Two white boxes raise a pair of tall musical wheels above a table. The boxes mirror each other, and this is the lid on which the wheel stands. Two a year, one left and one right.

Datum: the middle of the lid, x toward the box's outer end, y to the rear.
- The box walls leave an opening 664 by 352 mm, with a ledge 12 mm below their top edge. The lid must end flush.
- The wheel weighs 12 kg. Its foot, a 35 mm deep frame between two 5 mm panes, stands along y = −80, with M6 threads at x = −106 and x = 284. Screws come from inside the box.
- A 25 N push at the wheel's top, 464 mm up, must not tear it off.
- Two motor leads, 6 and 4 mm thick, hang down behind the wheel at (89, −12.5). Their connectors, up to 20 mm across, have to pass.
- Indoors, painted white.

MDF of 12 mm fills the rebate, ends flush and paints well, and the router cuts the outline and holes in one go. The board is 664 by 352 mm.

Two 6.6 mm holes pass the M6 screws. A push of 25 N at 464 mm gives 11.6 N m. Over half the 35 mm frame that is 663 N, about 330 N at each screw. A bare screw head would sink into MDF, so a large washer, 18 mm across, goes beneath it: 330 N on about 220 mm² is 1.5 MPa.

The lead hole is 32 mm wide, so a 20 mm connector passes beside a lead that already hangs there. All holes go straight through with no countersinks. The left box therefore uses the same board turned over, and one program makes both.

The part in FreeCAD (millimetres):

```python
"""Plinth top."""

import FreeCAD as App
import Part
from FreeCAD import Vector

SIDES = (-1, 1)  # left, right
HOLE = {3: 3.4, 4: 4.5, 5: 5.5, 6: 6.6}  # clearance holes
STEPPER = {"plugs": [(-12, -45), (12, -45)]}
PLINTH_L = 672
PLINTH_D, MDF, REBATE = 360, 12, 8  # a spinner bears 33 N forward and 61 N rearward at its top, over a fifth of its weight, and a tilt of 22 degrees
SPINNER_U, SPINNER_SETBACK = 425, 100  # from the plinth's inner end to the axis, and from its front to the track's middle
SPINNER_Y = SPINNER_SETBACK - PLINTH_D / 2
SPINNER_T = 35
PANE_T = 5
FOOT_SCREW_X = 195
DROP_D, DROP_Y = 32, SPINNER_Y + SPINNER_T / 2 + PANE_T - STEPPER["plugs"][0][1]
PLINTH_LIP = MDF - REBATE


def along(side, u):
    """From the plinth's middle, for a place u from its inner end."""
    return side * (u - PLINTH_L / 2)


length = PLINTH_L - 2 * PLINTH_LIP
depth = PLINTH_D - 2 * PLINTH_LIP
board = Part.makeBox(length, depth, MDF, Vector(-length / 2, -depth / 2, -MDF / 2))

holes = [
    Part.makeCylinder(HOLE[6] / 2, MDF + 2, Vector(along(1, SPINNER_U + side * FOOT_SCREW_X), SPINNER_Y, -MDF / 2 - 1))
    for side in SIDES
]
holes.append(Part.makeCylinder(DROP_D / 2, MDF + 2, Vector(along(1, SPINNER_U), DROP_Y, -MDF / 2 - 1)))

result = board.cut(holes)
Part.show(result)
```
